Until the cable is plugged in, a servo motor's encoder socket has to be kept free of dust, by something that a fitter pushes on and pulls off by hand. The socket stands on a level pad: its flange is 18.8 x 15.8 mm and 2 mm thick, its corners rounded to 1.6 mm, with two screw heads rising to 3.8 mm at opposite corners, and from it a shroud of 16.6 x 11.6 mm, cut away at the two corners where the screws are and rounded to 1 mm at the others, rises to 9.8 mm above the pad. Nothing may stand more than 15 mm above the pad, and 60,000 are wanted a year.

A soft moulded cap can hold by its own stretch, so I choose TPE and need no latch. Only the shroud is gripped: the upper cavity is 16.1 x 11.1 mm at its mouth and narrows with its draft, so it is smaller than the shroud each way by 0.5 mm there and by 0.6 mm at the shroud's top, inside a wall of 1.7 mm at its foot.

Below it a wider skirt, 21 x 18 mm outside and 5 mm high, drops over the flange with just under 0.1 mm to spare on each side. It is hollow to 4 mm, which clears the 3.8 mm screw heads, so the cap can sit down on the pad.

The upper cavity ends 10 mm above the rim and leaves 0.2 mm over the shroud. The roof is 1.4 mm thick, and with a low pip on its crown the cap stands 12.4 mm high. The sides have draft and the top edge is well rounded, so the cap leaves a simple two-part mould that closes at its rim.

CAD program (CadQuery, mm):

```python
"""Dust cap."""

import math

import cadquery as cq

DRAFT, CORE_DRAFT = 1, 2
SOCKET_L = 18.8
SOCKET_W = 15.8
SHROUD_L, SHROUD_W, SHROUD_H = 16.6, 11.6, 9.8
CAP_L, CAP_W, CAP_SKIRT_H, CAP_R = 21, 18, 5, 2.5
CROWN_L, CROWN_W, CAP_H, CROWN_R, CROWN_EDGE_R = 19.6, 14.6, 11.4, 3.2, 2.6
PIP_D, PIP_H = 6.5, 1
CAP_GRIP = 0.4


def rounded_rect(length, width, radius):
    return cq.Sketch().rect(length, width).vertices().fillet(radius)


skirt = (
    cq.Workplane("XY")
    .placeSketch(rounded_rect(CAP_L, CAP_W, CAP_R))
    .extrude(CAP_SKIRT_H, taper=CORE_DRAFT)
    .faces(">Z")
    .edges()
    .fillet(0.45)
)
crown = (
    cq.Workplane("XY", origin=(0, 0, CAP_SKIRT_H))
    .placeSketch(rounded_rect(CROWN_L, CROWN_W, CROWN_R))
    .extrude(CAP_H - CAP_SKIRT_H, taper=2 * CORE_DRAFT)
    .faces(">Z")
    .edges()
    .fillet(CROWN_EDGE_R)
)

pip_r = ((PIP_D / 2) ** 2 + PIP_H**2) / (2 * PIP_H)
pip_a = math.atan2(PIP_H, PIP_D / 2)  # half the arc's angle
pip = (
    cq.Workplane("XZ")
    .moveTo(0, CAP_H + PIP_H)
    .threePointArc(
        (pip_r * math.sin(pip_a), CAP_H + PIP_H - pip_r * (1 - math.cos(pip_a))),
        (PIP_D / 2, CAP_H),
    )
    .lineTo(0, CAP_H)
    .close()
    .revolve(360, (0, 0, 0), (0, 1, 0))
)

# the skirt clears the socket's flange and screws; the crown grips its shroud
socket_room = (
    cq.Workplane("XY")
    .placeSketch(rounded_rect(SOCKET_L + 0.2, SOCKET_W + 0.2, 1.6))
    .extrude(CAP_SKIRT_H - 1, taper=DRAFT)
)
shroud_room = (
    cq.Workplane("XY")
    .placeSketch(rounded_rect(SHROUD_L - CAP_GRIP, SHROUD_W - CAP_GRIP, 1))
    .extrude(SHROUD_H + 0.2, taper=DRAFT / 2)
)

result = skirt.union(crown).union(pip).cut(socket_room).cut(shroud_room)
```
